A 4.3 kg battery, 100 mm high and rounded by 3 mm at its edges, rides on a tray in an outdoor robot and has to stay put on a 25° slope while braking at half a g, yet come out with hand tools. Four clamps hold it, two on each long side, each with one M4 screw through the tray; from the screw's axis at the tray's top face, the battery's side stands 15 mm away, give or take a millimetre, and its top should be held at 104 mm, which presses the 6 mm foam pad beneath it to 4 mm. Six hundred clamps are needed a year.

Slope and braking together push with 4.3 × 9.81 × (sin 25° + 0.5) = 39 N, or 20 N on each of the two clamps on that side. A strip folded to a Z resists this with two bends and one screw. The foot lies on the tray, the upright stands against the battery's side, and the lip reaches 18 mm over its top.

With the push at the battery's mid-height, 54 mm up, the foot of the upright sees 1.1 N m. The same moment reaches the slot in the foot, where 25.5 × 2 mm are left: 64 MPa. The pressed foam bends the same section the same way, through the lip. The pad is a frame, 240 × 94 mm outside with a 12 mm rim, so 7440 mm², and soft closed-cell sponge pressed by a third pushes back with up to about 0.05 N/mm²: 370 N, less the battery's 42 N, or 82 N on each clamp. This acts 18 mm from the screw's axis, where the flat of the battery's top begins, and adds 1.5 N m and 87 MPa. Together that is 151 MPa, only just inside the 160 MPa or so at which 5052-H32 may begin to yield, so the pad must be of a soft grade: a firmer one could bend the foot for good. This alloy folds without cracking and needs no coat. The lip's underside is at 104 mm, so tightening the screw presses the foam, and the foam's push then stops rattling. The screw hole is a slot, 6.5 × 4.5 mm, so that each clamp can be slid up to the pack before it is tightened.

The part in FreeCAD (millimetres):

```python
"""Battery clamp."""

import FreeCAD as App
import Part
from FreeCAD import Vector

TUB_T = 2
CLEAR = {3: 3.4, 4: 4.5, 5: 5.5, 6: 6.6, 10: 10.6}
MEMBER_YS = (-194, 63, 193)
MEMBER_Z = 92
TRAY_Z = MEMBER_Z + TUB_T
BATTERY, BATTERY_Y, PAD_T, PAD_SQUEEZE = (254, 100, 100), (MEMBER_YS[1] + MEMBER_YS[2]) / 2, 6, 2
BATTERY_Z = TRAY_Z + PAD_T - PAD_SQUEEZE
CLAMP_W, CLAMP_FOOT, CLAMP_LIP = 30, 8, 18


def fillet_corners(shape, corners, radius):
    """Round the edges along x that pass through these (y, z) corners."""
    edges = [e for e in shape.Edges
             if any(e.CenterOfMass.distanceToPoint(Vector(0, y, z)) < 1e-4 for y, z in corners)]
    return shape.makeFillet(radius, edges)


def make_slot(length, width, height):
    """A slot along y, centred on the origin, rising from z = 0."""
    r, c = width / 2, (length - width) / 2
    wire = Part.Wire([
        Part.LineSegment(Vector(r, -c, 0), Vector(r, c, 0)).toShape(),
        Part.Arc(Vector(r, c, 0), Vector(0, c + r, 0), Vector(-r, c, 0)).toShape(),
        Part.LineSegment(Vector(-r, c, 0), Vector(-r, -c, 0)).toShape(),
        Part.Arc(Vector(-r, -c, 0), Vector(0, -c - r, 0), Vector(r, -c, 0)).toShape(),
    ])
    return Part.Face(wire).extrude(Vector(0, 0, height))


def make_battery_clamp():
    """Origin under its screw; the battery lies toward +y."""
    t, side = TUB_T, BATTERY_Y - BATTERY[1] / 2 - MEMBER_YS[1]
    top = BATTERY_Z + BATTERY[2] - TRAY_Z  # underside of the lip
    points = [
        (-CLAMP_FOOT, 0), (side, 0), (side, top), (side + CLAMP_LIP, top),
        (side + CLAMP_LIP, top + t), (side - t, top + t), (side - t, t), (-CLAMP_FOOT, t),
    ]
    outline = Part.makePolygon([Vector(-CLAMP_W / 2, y, z) for y, z in points + points[:1]])
    part = Part.Face(outline).extrude(Vector(CLAMP_W, 0, 0))

    # inside and outside of the two bends
    part = fillet_corners(part, [(side - t, t), (side, top)], t)
    part = fillet_corners(part, [(side, 0), (side - t, top + t)], 2 * t)

    return part.cut(make_slot(CLEAR[4] + 2, CLEAR[4], t))  # set against the pack


result = make_battery_clamp()
Part.show(result)
```
